This piece ties the tubular front bumper of a 170 kg robot to its frame, so that a bent bumper can be changed.
- Datum: the middle of the bumper's bottom bar, a 20 mm steel tube; distances run rearward from its axis.
- The bumper's legs are 22 mm steel tubes, 104 mm to each side. An 8 mm upright gusset behind each must stand on this part, as far back as 47 mm.
- The frame's foot lies on top of it, from 62 to 118 mm back and 96 mm to each side. It has four M8 threads: 45 mm to each side at 75 mm, and 75 mm to each side at 106 mm.
- An M4 screw head hangs from the foot on the centre line, 86 mm back, and must stay in reach of a key.
- Load: 2,000 N rearward, 238 mm above the bar's axis, which lies 2.5 mm below the part's top face.
- At least 100 mm must stay free above the road; the top face is at 135 mm.
- 60 a year, outdoors.

The push makes a moment of 2,000 N × 238 mm = 476 N m, and all of it crosses the line where the frame's foot begins. There the plate is 232 mm wide and 12 mm thick, and an even spread would give 476,000 / 5,568 mm³ = 85 MPa. But each leg brings its half through an 8 mm gusset, 106.5 mm out, that ends 15 mm before that line. Spread at 45 degrees, this half works on the plate from 87.5 mm out to the wing's edge at 116 mm: 238,000 / (28.5 × 12² / 6) = 348 MPa. That is only just inside S355's 355, though the bar takes a share that this sum leaves out. How large that share is has not been worked out, and 2% is no margin for so rough a sum. So the plate, drawn here at 12 mm, must become 15 mm thick, with the 3 mm added below: 238,000 / (28.5 × 15² / 6) = 223 MPa. Its underside then lies 120 mm above the road, and M8 × 25 screws still reach right through the foot's 8 mm.

It is one flat laser-cut piece, welded to the bar along its front edge. Behind each leg a wing reaches out to 116 mm, so the gusset stands on solid plate. The front edge steps back 6 mm there to clear the leg. Towards the rear the sides taper in to the foot's width.

Four 9 mm holes take the M8 screws. The rear pair carries most of the pull, about 5 kN each. A 14 mm hole leaves the M4 head and its key free. The underside is 123 mm above the road.

The model, in CadQuery:

```python
"""Bumper plate. Welded to the bottom bar, with a wing behind each leg of the hoop for its gusset.

Drawn at the robot's y: the bottom bar's axis is at y = -520, and +y runs rearward. The underside is z = 0."""

import math
import cadquery as cq

WALL = 4
BELT_FRONT = -511
TUB_TOP, TUB_INSET, TUB_DRAFT = 566, 6, 5
BUMPER_Y = -520
BUMPER_HALF = 104
BAR_D = 20
BUMPER_PLATE_T = 12
CLEAR = {3: 3.4, 4: 4.5, 5: 5.5, 6: 6.6, 8: 9, 10: 11}
ARM_T = 8
STAY_X = 75
FOOT_Z = 135
FOOT_HALF = 96
FOOT_YS = (-458, -402)
BRACKET_HOLE = 30


def tan(degrees):
    return math.tan(math.radians(degrees))


def both_sides(*points):
    return [*points, *((-x, y) for x, y in reversed(points))]


BUMPER_SCREWS = both_sides((45, FOOT_YS[0] + 13), (STAY_X, FOOT_YS[1] - 12))

# The nose bracket stands on the plate's top arm, with its leg on the inside of the tub's drafted front wall.
level = TUB_INSET + WALL / math.cos(math.radians(TUB_DRAFT))
wall_y = BELT_FRONT + level + (TUB_TOP - FOOT_Z - ARM_T) * tan(TUB_DRAFT)
bracket_hole = (0, wall_y + 0.15 + BRACKET_HOLE)

front, wing = BUMPER_Y + BAR_D / 2, BUMPER_HALF + 12
outline = both_sides((BUMPER_HALF - 14, front), (BUMPER_HALF - 6, front + 6), (wing, front + 6), (wing, FOOT_YS[0]), (FOOT_HALF, FOOT_YS[1] + 5))

result = (
    cq.Workplane("XY")
    .polyline(outline).close()
    .extrude(BUMPER_PLATE_T)
    .edges("|Z").fillet(3)
    .faces(">Z").workplane(origin=(0, 0, 0))
    .pushPoints(BUMPER_SCREWS).hole(CLEAR[8])
    .faces(">Z").workplane(origin=(0, 0, 0))
    .pushPoints([bracket_hole]).hole(14)
)
```
